- Raises the thermal unit of a PCR instrument by 19 mm, driven by a central lead screw.
- Datum: centre of the plate's top face, lift down; mm.
- Lead-screw nut: 10.2 mm body, fitted from below with four M3 screws at radius 8, on the x and y axes. Its flange and screw heads take 6.5 below the plate; the motor plate lies at z −13.
- Guide bushes: 18 mm outside, flange on top, at x ±108, y ±45.
- Heat sink: stands on 1 mm washers; M4 screws at x ±61.5, y ±40, and 3 mm pins at x ±61.5, y 0.
- Lock pin: 8 mm, 80 long, upright at x −75.8, y 56. It must enter a 9.2 mm hole in the drawer above.
- Inductive home sensor: looks up from z −6.5 at x −70, y 25.
- Walls at y −68.5 and 67.5.
- Load: the motor's rated 200 N, when the bushes meet their upper stops.
- 1,500 a year.

**A flat plate is enough.** Nut, bushes, sink and lock pin all act at right angles to one plane, so the part is lasered from aluminium 6061 and its fits are reamed.

**Thickness of 6 mm.** Of the 13 mm above the motor plate, the nut's flange and screw heads take 6.5, so 6 mm leaves 0.5 mm free. It is also strong enough. At the upper stops, 100 N acts on each side, 108 mm from the nut. Across the centre hole and two screw holes 115.5 mm of width remains: 100 × 108 / (115.5 × 6² / 6) = 16 MPa.

**Outline of 246 x 132 mm.** It surrounds the bushes and stays 1.5 mm or more from the walls.

**Press fits.** The pins' holes are 0.03 mm under size. The two sink pins place the thermal unit, and the lock pin stands firmly without a boss. The sink's screws have 4.5 mm clearance holes, so the pins alone decide its position.

**Solid metal at x −70, y 25** is the home sensor's target.

CAD program (OpenSCAD, mm):

```openscad
// Lift plate. z = 0 is its underside here; the brief's datum, the top face, lies at z = 6.

$fn = 96;

function grid(xs, ys) = [for (x = xs, y = ys) [x, y]];
function pm(half, middle = 0) = [middle - half, middle + half];

BAY = 72;
LOCK = [-75.8, BAY + 56];
LOCK_PIN_D = 8;
PLATE_T = 6;
POSTS = grid(pm(108), pm(45));
LIFT_PLATE = [246, 132];
CORNER_R = 8;
FIT = 0.03;
DOWEL_D = 3;
BUSH_D = 18;
NUT_SCREWS = [[8, 0], [0, 8], [-8, 0], [0, -8]];
SINK_SCREWS = grid(pm(61.5), pm(40));
SINK_DOWELS = grid(pm(61.5), [0]);
CLEAR_M4 = 4.5;

module circles(d, places) {
    for (p = places)
        translate(p) circle(d = d);
}

module rounded_rectangle(size, r) {
    offset(r = r)
        square([size[0] - 2 * r, size[1] - 2 * r], center = true);
}

module plate() {
    linear_extrude(height = PLATE_T)
        difference() {
            rounded_rectangle(LIFT_PLATE, CORNER_R);
            circles(BUSH_D, POSTS);
            circles(10.5, [[0, 0]]);
            circles(3, NUT_SCREWS);
            circles(CLEAR_M4, SINK_SCREWS);
            circles(DOWEL_D - FIT, SINK_DOWELS);
            circles(LOCK_PIN_D - FIT, [[LOCK[0], LOCK[1] - BAY]]);
        }
}

plate();
```
